This palm of an indoor prosthetic hand carries four finger modules, a thumb, its servo and a circuit board, and passes 50 N of leaning, 48 mm ahead of the wrist, into the forearm; 20 a year. In mm from the middle of the wrist seam (x to the elbow, y to the little finger, z to the back, but counted from 28.6 under the palm's lowest face), finger pivots lie at (-74, -28.8), (-83.5, -6.7), (-67, 15.4) and (-54.5, 37.5), z 60, turned 1, 1.5, 2 and 2.5 degrees, on feet 16.6 wide ending at z 37. The thumb's hub, 10 across and from x -33.7 to -5.9, turns on a 5 x 40 pin at y -28.5, z 36.5; its 23 x 12.2 x 29 servo has its shaft at y -11.8, z 39.7; the board lies at z 48.6 with screws at (x, y) (-27.4, -29.8) and (-8, -0.8), the cover at z 60 with posts 6.4 across down to z 37 at (x, y) (-45, -16.5) and (-28, 26.6), and M3 wrist screws at (y, z) (2, 34), (19, 38.5), (-17, 54), (17, 54).

Finger modules, servo and board drop in from the back of the hand, so the palm is an open tray with 2 mm walls. They thin to 0.6 mm over the front of the thumb's hub, 0.8 mm under the servo and 0.7 mm beside the little finger's foot. At 20 a year it is printed in PETG, open side up.

Solid pads rise under the fingers to z 45. Each foot sits in a pocket 8 mm deep with 0.1 mm of play a side, so the pocket sets the finger's angle and the screws from below only clamp. Their heads bear on 2.2 mm of floor.

The thumb's pin lies in 5.6 mm of wall at the wrist and 6 mm at its front end, with the hub between. Held at both ends, it leaves only the torque of the swing to the servo, which has its own bed beside it. A channel next to the bed lets the servo's lead rise to the board.

Leaning puts 50 N x 48 mm = 2.4 N m on the heel. That wall is 4.2 mm thick, enough for four M3 inserts 4 mm long, and a window through it passes the cables.

The part in build123d (millimetres):

```python
"""Palm frame. Open tray that takes the finger modules, the swing servo and the main board."""

import math
from collections import namedtuple
from build123d import *

CUT, KEEP = Mode.SUBTRACT, Mode.INTERSECT
X, Y, Z = (1, 0, 0), (0, 1, 0), (0, 0, 1)
BACK_X = (-1, 0, 0)
DOWN = (0, 0, -1)
Hole = namedtuple("Hole", "at along d depth")
WALL = 2
SMALL_PILOT = 1.75
LARGE_CLEAR = 3.4
SERVO_WIDTH, SERVO_NEAR, SERVO_FAR = 12.2, 6, 17
SERVO_HEIGHT = 29
FLANGE_TOP, FLANGE_THICK, FLANGE_EAR = 7.5, 2.5, 4.6
FLANGE_HOLES = (-8.5, 19.5)                 # the standard's 28 mm
LEAD_EXIT = 3.5 - SERVO_HEIGHT              # its lead leaves the end face beside the shaft
MODULE = 1.5
PINION_TEETH = 8
WHEEL_TEETH = 16
SHIFT = 0.2
ADDENDUM = 0.9
SWING_TEETH, SWING_SHIFT, SWING_CENTRES = 14, 0.15, 17      # both gears are shifted out; the thumb swings 96 degrees for 168 of its servo
GEAR_ROOM = 0.4
PINION_R, WHEEL_R, SWING_R = (MODULE * (teeth / 2 + ADDENDUM + shift) for teeth, shift in ((PINION_TEETH, SHIFT), (WHEEL_TEETH, -SHIFT), (SWING_TEETH, SWING_SHIFT)))
BEVEL_NOSE = 13.9                           # base axis to the finger servo's boss
Finger = namedtuple("Finger", "name x y fan flex")
FINGER_PITCH, INDEX_Y, KNUCKLE_Z = 22.1, -28.8, 60
FINGERS = [Finger(name, x, INDEX_Y + k * FINGER_PITCH, fan, flex) for k, (name, x, fan, flex) in
           enumerate([("index", -74, 1, 11), ("middle", -83.5, 1.5, 3), ("ring", -67, 2, 0), ("little", -54.5, 2.5, 10)])]
TAIL = 18
KNUCKLE_R = 13
FIRST_HALF = 10.2
BASE_HALF = 8.3
FOOT_PLAY, KNUCKLE_ROOM = 0.1, FIRST_HALF + 0.5                                 # beside a module's foot in its pocket; half the palm's gap for a knuckle
FOOT_FRONT, FOOT_DEPTH, FOOT_SCREWS = 9.8, 23, [(14.6, -4.4), (14.6, 4.4)]
SWING_Y, SWING_Z, SWING_NOSE, SWING_RISE = -28.5, 36.5, -11, 11                 # swing axis, its servo's boss, and the slope of the line between them
SWING_PIN = 5
SWING_PIN_LENGTH = 40
HUB_R, SWING_LUGS = 5, (-34, -5.6)                                              # the carrier's hub lies between these two faces of the palm
SWING_ROOF, SWING_STOP_END = SWING_Z + HUB_R + 0.5, -25                         # the palm over the hub; the swing's two stops run from the hub's front to here
PALM_Z, SEAM_Z, THUMB_SIDE, LITTLE_SIDE, HEEL = 28.6, 60, -41, 47.8, 4.2
PALM_ROWS = [(-96, 37, 37), (-72, 32.8, 33.2), (-48, 28.4, 32), (-24, 28, 32), (0, 28.2, 32.4)]     # x, underside at the thumb and at the little finger
PALM_CORNERS = [(-11.5, THUMB_SIDE), (0, -33.5), (0, 33.5), (-10.8, LITTLE_SIDE)]
PLATE_POSTS, POST_D, PAD_Z = [(-45, -16.5), (-28, 26.6)], 6.6, KNUCKLE_Z - FOOT_DEPTH
WRIST_SCREWS, WINDOW = [(2, 34), (19, 38.5), (-17, 54), (17, 54)], (11.5, 40, 57)                      # y and z; half width, sill and head
TONGUES = (-22, -14, 3)                     # from, to and depth of the cover's tongues, which lead its pull into the palm's sides
BOARD_Z = 48.6
BOARD_HOLES, BOARD_RESTS = [(-27.4, -29.8), (-8, -0.8)], [(-14, 27, 2.8), (-32.7, -20.1, 1.5), (-27, 7.9, 1.6)]       # rests: x, y and radius
LEAD_WAY = (2, 5.2)                         # the channel for the swing servo's lead: half width and depth


def turned(p, angle):
    """A point turned about the origin by that angle, in degrees."""
    c, s = math.cos(math.radians(angle)), math.sin(math.radians(angle))
    return p[0] * c - p[1] * s, p[0] * s + p[1] * c


def moved(p, by):
    return p[0] + by[0], p[1] + by[1]


def root(f):
    return Pos(f.x, f.y, KNUCKLE_Z) * Rot(0, 0, f.fan)


SWING_SHAFT = moved(turned((SWING_CENTRES, 0), SWING_RISE), (SWING_Y, SWING_Z))


def outline(*corners):
    """A polygon; a third number rounds that corner."""
    points, ends = [Vector(c[0], c[1]) for c in corners], []
    for k, corner in enumerate(corners):
        here, r = points[k], corner[2] if len(corner) > 2 else 0
        a, b = (points[k - 1] - here).normalized(), (points[(k + 1) % len(points)] - here).normalized()
        half = math.radians(a.get_angle(b)) / 2
        ends.append((here + a * (r / math.tan(half)), here + (a + b).normalized() * (r / math.sin(half) - r), here + b * (r / math.tan(half))) if r else (here,))
    edges = []
    for end, following in zip(ends, ends[1:] + ends[:1]):
        if len(end) > 1:
            edges.append(Edge.make_three_point_arc(*end))
        edges.append(Edge.make_line(end[-1], following[0]))
    return Face(Wire(edges))


def hull(*discs):
    """Discs (x, y, r), given anticlockwise, and the tangents between them."""
    ways = [math.atan2(b[1] - a[1], b[0] - a[0]) - math.acos((a[2] - b[2]) / math.dist(a[:2], b[:2])) for a, b in zip(discs, discs[1:] + discs[:1])]
    rim = lambda d, t: Vector(d[0] + d[2] * math.cos(t), d[1] + d[2] * math.sin(t))
    edges = []
    for k, d in enumerate(discs):
        sweep = (ways[k] - ways[k - 1]) % math.tau
        if d[2]:
            edges.append(Edge.make_three_point_arc(rim(d, ways[k - 1]), rim(d, ways[k - 1] + sweep / 2), rim(d, ways[k])))
        edges.append(Edge.make_line(rim(d, ways[k]), rim(discs[(k + 1) % len(discs)], ways[k])))
    return Face(Wire(edges))


def disc(r, u=0, v=0):
    return Face(Wire.make_circle(r, Plane((u, v, 0))))


def rect(u0, u1, v0, v1, r=0, below=None):
    low = r if below is None else below
    return outline((u0, v0, low), (u1, v0, low), (u1, v1, r), (u0, v1, r))


def along_x(sketch, x0, x1, mode=Mode.ADD):
    """Extrudes a sketch drawn in y and z."""
    return extrude(Plane.YZ.offset(x0) * sketch, x1 - x0, X, mode=mode)


def along_y(sketch, y0, y1, mode=Mode.ADD):
    """Extrudes a sketch drawn in x and z."""
    return extrude(Plane.XZ.offset(-y0) * sketch, y1 - y0, Y, mode=mode)


def along_z(sketch, z0, z1, mode=Mode.ADD):
    return extrude(Plane.XY.offset(z0) * sketch, z1 - z0, Z, mode=mode)


def block(x0, x1, y0, y1, z0, z1, mode=Mode.ADD, at=Location()):
    return extrude(at * Pos(0, 0, z0) * rect(x0, x1, y0, y1), z1 - z0, Plane(at).z_dir, mode=mode)


def drill(holes):
    add([Solid.make_cylinder(h.d / 2, h.depth, Plane(origin=h.at, z_dir=h.along)) for h in holes], mode=CUT)


FLANGE_X = BEVEL_NOSE + FLANGE_TOP


def palm_skin(wall=0):
    rim = lambda a, b: outline((THUMB_SIDE + wall, a + wall, 5 - wall), (-6, a + wall, 60), (LITTLE_SIDE - wall, b - 0.5 + wall, 8 - wall),
                               (LITTLE_SIDE - wall, SEAM_Z + wall), (THUMB_SIDE + wall, SEAM_Z + wall))
    return Solid.make_loft([(Plane.YZ.offset(x) * rim(a, max(b, a + 1.5))).outer_wire() for x, a, b in PALM_ROWS])


def palm_plan(inset=0, heel=0):
    """Plan of palm and back plate, with the heel's two cut corners."""
    (xa, ya), (_, yb), (_, yc), (xd, yd) = PALM_CORNERS
    slant = lambda x0, y0, y1, x: y0 + (y1 - y0) * (x - x0) / -x0
    low, high = inset * math.hypot(1, (yb - ya) / xa), -inset * math.hypot(1, (yc - yd) / xd)
    return outline((-100, slant(xa, ya, yb, -100) + low), (-heel, slant(xa, ya, yb, -heel) + low, 3), (-heel, slant(xd, yd, yc, -heel) + high, 5), (-100, slant(xd, yd, yc, -100) + high))


PALM_HOLES = [Hole((0, SWING_Y, SWING_Z), BACK_X, SWING_PIN + 0.03, SWING_PIN_LENGTH + 2.5)]
FOOT_SEAT = PAD_Z - 2.2                     # under the heads of the module and plate screws

flange, half, (front, rear), (sy, sz) = SWING_NOSE - FLANGE_TOP, SERVO_WIDTH / 2 + 0.3, SWING_LUGS, SWING_SHAFT
ears, roof = (sy - SERVO_NEAR - FLANGE_EAR - 0.3, sy + SERVO_FAR + FLANGE_EAR + 0.3), SWING_ROOF
with BuildPart() as room:
    add(palm_skin(WALL))
    along_z(palm_plan(WALL, HEEL), 0, 70, KEEP)
    for f in FINGERS:                                                                  # a pad under each module
        block(-30, 24, -14, 14, -45, -15, CUT, root(f))
    block(front - 8, 0, THUMB_SIDE, sy - SERVO_NEAR, 0, roof + 0.6, CUT)               # the thumb's bearings and its servo's bed
    block(-30.6, 0, THUMB_SIDE, sy - SERVO_NEAR, 0, roof + 3, CUT)
    block(SWING_NOSE - SERVO_HEIGHT - 2, 0, THUMB_SIDE, sy + SERVO_FAR + 2, 0, sz - half + 1.5, CUT)
    block(flange - 9.5, flange - FLANGE_THICK, THUMB_SIDE, ears[1] + 0.4, 0, sz + 3, CUT)
    y, z = WRIST_SCREWS[1]
    along_x(rect(y - 4.3, y + 4.3, 20, z + 4.3, 1.5, 0), -9, 0, CUT)
    for x, y in PLATE_POSTS:
        along_z(disc(5, x, y), 0, PAD_Z, CUT)
    for x, y, r in (*((*hole, 2.8) for hole in BOARD_HOLES), *BOARD_RESTS):
        along_z(disc(r, x, y), 0, BOARD_Z, CUT)
with BuildPart() as p:
    add(palm_skin())
    along_z(palm_plan(), PALM_Z, 70, KEEP)
    along_y(outline((-100, 62), (-100, 20), (-66, 20), (-66, 43, 3), (-92, 50, 6), (-92, 62)), THUMB_SIDE - 1, THUMB_SIDE + 4, CUT)
    add(room.part, mode=CUT)
    for k, f in enumerate(FINGERS):                                                    # room for the knuckle, and the foot's pocket
        sides = -12 if k else -KNUCKLE_ROOM, 16 if k == len(FINGERS) - 1 else 11
        block(-60, FOOT_FRONT + 0.5, *sides, -45, 5, CUT, root(f))
        block(-60, TAIL + 1.2, *sides, -KNUCKLE_R - 0.8, 5, CUT, root(f))
        block(0, FLANGE_X + 0.25, -BASE_HALF - FOOT_PLAY, BASE_HALF + FOOT_PLAY, -FOOT_DEPTH, 0, CUT, root(f))
        block(0, BEVEL_NOSE + SERVO_HEIGHT + 0.4, -6.5, 6.5, -SERVO_FAR - 0.3, 0, CUT, root(f))
        block(0, 27, -6.5, 6.5, -FOOT_DEPTH + 1.1, 0, CUT, root(f))
    feet = [tuple((root(f) * Pos(x, y, 0)).position)[:2] for f in FINGERS for x, y in FOOT_SCREWS]
    drill([Hole((x, y, 20), Z, d, top - 20) for x, y in feet + PLATE_POSTS for d, top in ((6, FOOT_SEAT), (LARGE_CLEAR, PAD_Z + 1))])
    drill([Hole((x, y, PAD_Z), Z, POST_D + 0.4, 15) for x, y in PLATE_POSTS])
    # swing servo's bed, the channel for its lead, and the ways through the heel for its pinion and for the driver
    along_x(rect(sy - SERVO_NEAR - 0.3, sy + SERVO_FAR + 0.3, sz - half, 50), SWING_NOSE - SERVO_HEIGHT - 0.3, SWING_NOSE, CUT)
    along_x(rect(ears[0] - 2.5, ears[1], sz - half, 50, 0, 1.8), flange - FLANGE_THICK, flange + 0.3, CUT)
    along_x(rect(ears[0] - 2.5, sy, sz - 2.6, 50), flange, rear, CUT)
    along_x(rect(sy - SERVO_NEAR - LEAD_WAY[1], sy, sz - 2, 47, 0, 2), *(SWING_NOSE + LEAD_EXIT + side * LEAD_WAY[0] for side in (-1, 1)), CUT)
    for u, r in ((0, PINION_R + GEAR_ROOM), *((u, 2.6) for u in FLANGE_HOLES)):
        along_x(disc(r, sy + u, sz), SWING_NOSE, 1, CUT)
    # room for the carrier's hub, its teeth, its studs when it swings out and its servo when it swings in
    along_x(outline((THUMB_SIDE - 1, 20), (-18, 20), (SWING_Y + HUB_R + 0.5, SWING_Z + 2), (SWING_Y + HUB_R + 0.5, roof, 3), (THUMB_SIDE - 1, roof)), front, rear, CUT)
    along_x(disc(SWING_R + GEAR_ROOM, SWING_Y, SWING_Z), SWING_NOSE, rear, CUT)
    block(SWING_STOP_END + 0.4, rear, THUMB_SIDE - 1, SWING_Y - 6, 20, roof + 1.5, CUT)
    along_x(outline((-20.6, 21.4), (-6.3, 32.55), (-5.8, 32.55), (3.4, 20.8)), -28.6, -HEEL - 0.4, CUT)
    along_x(rect(THUMB_SIDE - 1, SWING_Y, 20, roof + 2.5) - hull((SWING_Y, SWING_Z, 5.6), (SWING_Y + 12, PALM_Z - 5, 0), (SWING_Y + 12, 50, 0), (SWING_Y - 5.6, 50, 0)), rear - 0.1, 1, CUT)
    along_x(rect(-WINDOW[0], WINDOW[0], *WINDOW[1:], 2), -HEEL - 0.5, 1, CUT)
    for y in (THUMB_SIDE, LITTLE_SIDE - WALL):
        block(TONGUES[0] - 0.25, TONGUES[1] + 0.25, y - 0.5, y + WALL + 0.5, SEAM_Z - TONGUES[2] - 0.4, SEAM_Z + 1, CUT)
    along_y(rect(-8, -4, SEAM_Z - 5, SEAM_Z + 3, 1.5), THUMB_SIDE, -32, CUT)           # the thumb lead's way in
    drill([*PALM_HOLES, *(Hole((0, y, z), BACK_X, 4, 5.5) for y, z in WRIST_SCREWS),
           *(Hole((flange - FLANGE_THICK, sy + u, sz), BACK_X, SMALL_PILOT, 6.3) for u in FLANGE_HOLES),
           *(Hole((x, y, BOARD_Z), DOWN, SMALL_PILOT, 5.6) for x, y in BOARD_HOLES)])

result = p.part
```
